We need the rear shell for a serving robot's nodding head, 2,000 a year. Its front rim is a rounded oval, 332 x 245 mm, and must match the front shell at a common seam. Measured from the centre of that seam, the nodding axis lies 64.5 mm below and 28 mm behind. A neck block 36 mm wide comes up from below to this axis and reaches 35 mm round it as the head nods, from 20 degrees up to 10 down, with 3 degrees of overrun. The front shell has four bosses for 2.9 mm tapping screws, 105 mm to each side and 88 mm above and below, which end 3 mm in front of the seam. Waiters wipe it and see it from behind, and a technician has to take it off. Tools open straight.

Most of the head's contents are shallow, but the neck block sweeps to 63 mm behind the seam. A shell that deep all over would look heavy, so I make a flat dome 51 mm deep, with a hump over the neck joint that reaches 67 mm. It is moulded in dark ABS with a 2.5 mm wall and pulls straight off its core.

A slot 42 to 44 mm wide opens the bottom up to 8.5 mm below the nodding axis. It leaves about 3 mm either side of the neck block.

The four screws come from behind, in deep 6.2 mm pockets. Each pocket runs through a pillar that stands 3 mm past the seam and bears on the front shell's boss. So the screws clamp pillar to boss, and a 0.6 mm seam stays open all round.

The model, in CadQuery:

```python
"""Head back, about the centre of its seam with the front shell: x across, y up, z forward."""

import math
import cadquery as cq

THIN_WALL = 2.5
SEAM = 0.6
DRAFT = math.tan(math.radians(1.5))
BOSS_DRAFT = math.tan(math.radians(0.8))
HEAD = (166, 122.5)
HEAD_FULLNESS = 3.1
HEAD_BACK = 51
HEAD_CENTRE = (-28, 64.5)
HUMP, HUMP_Z, NECK_SLOT = (58, 44, 43), -24, (22, -73)
HEAD_SCREWS = (210, 176)


def steps(first, last, count):
    return [first + (last - first) * k / count for k in range(count + 1)]


def bow(half, tip, fullness, count=24):
    """Half an oval from (half, 0) over (0, tip) to (-half, 0). Fullness 2 is an ellipse, 8 nearly square."""
    points = []
    for turn in steps(0, math.pi, count):
        c, s = math.cos(turn), abs(math.sin(turn))
        r = (abs(c) ** fullness + s ** fullness) ** (-1 / fullness)
        points.append((half * c * r, tip * s * r))
    return points


def oval(size, fullness, z=0.0):
    """A full oval of these half sizes."""
    a, b = size
    edges = []
    for run in (bow(a, b, fullness), bow(a, -b, fullness)[::-1]):
        points = [cq.Vector(x, y, z) for x, y in run]
        edges.append(cq.Edge.makeSpline(points, parameters=list(range(len(points)))))
    return cq.Wire.assembleEdges(edges)


def pillow(outline, base, depth, run, fullness=2.0):
    """A body that rises from outline(inset, z) at base by depth, and rounds over until it is run further in."""
    rings = []
    for turn in steps(0, math.radians(84), 16):
        r = (math.cos(turn) ** fullness + math.sin(turn) ** fullness) ** (-1 / fullness)
        rings.append((r * math.cos(turn), r * math.sin(turn)))
    lean, top = DRAFT * abs(depth), rings[-1][1]
    wires = [outline((run - lean) * (1 - u) + lean * v / top, base + depth * v / top) for u, v in rings]
    return cq.Workplane(obj=cq.Solid.makeLoft(wires))


def bosses(z, d, length):
    """Round bodies at the head screws, from z backwards; they widen on their way."""
    cone = cq.Solid.makeCone(
        d / 2, d / 2 + BOSS_DRAFT * length, length, cq.Vector(0, 0, z), cq.Vector(0, 0, -1)
    )
    return cq.Workplane("XY").rarray(*HEAD_SCREWS, 2, 2).eachpoint(lambda loc: cone.moved(loc))


def rounded_box(size, radius):
    return cq.Sketch().rect(*size).vertices().fillet(radius)


BACK_BOSS_Z = 3


def head_back_body(inset):
    def dome(less, z):
        return oval((HEAD[0] - inset - less * 1.25, HEAD[1] - inset - less), HEAD_FULLNESS - less / 150, z)

    def hump(less, z):
        shrink = 1 - less / HUMP[1]
        return oval(((HUMP[0] - inset) * shrink, (HUMP[1] - inset) * shrink), 2.2, z)

    head = pillow(dome, inset / 5 - SEAM / 2, inset * 0.8 - HEAD_BACK + SEAM / 2, 104 - inset, 2.1)
    back = pillow(hump, HUMP_Z + 2 + inset / 5, inset * 0.8 - HUMP[2] - 2, HUMP[1] - 4)
    return head.union(back.translate((0, -HEAD_CENTRE[1] + 2, 0)))


def head_back_skin():
    screw_holes = (
        cq.Workplane("XY", origin=(0, 0, -SEAM - 1))
        .rarray(*HEAD_SCREWS, 2, 2)
        .circle(3.2 / 2)
        .extrude(1 + 2 * THIN_WALL)
    )
    return (
        head_back_body(0)
        .union(bosses(BACK_BOSS_Z, 10.4, BACK_BOSS_Z + 5))
        .cut(bosses(-SEAM, 6.2, 50))
        .cut(screw_holes)
    )


def head_back_room():
    neck = (
        cq.Workplane("XY", origin=(0, NECK_SLOT[1] - 40, 1))
        .placeSketch(
            rounded_box((2 * NECK_SLOT[0], 80), 18),
            rounded_box((2 * NECK_SLOT[0] - 3, 80 - 3), 18 - 3 / 2).moved(cq.Location(cq.Vector(0, 0, -81))),
        )
        .loft(ruled=True)
    )
    return head_back_body(THIN_WALL).union(neck).cut(bosses(BACK_BOSS_Z, 10.4, 45))


skin = head_back_skin()
room = head_back_room()

result = skin.cut(room)
```
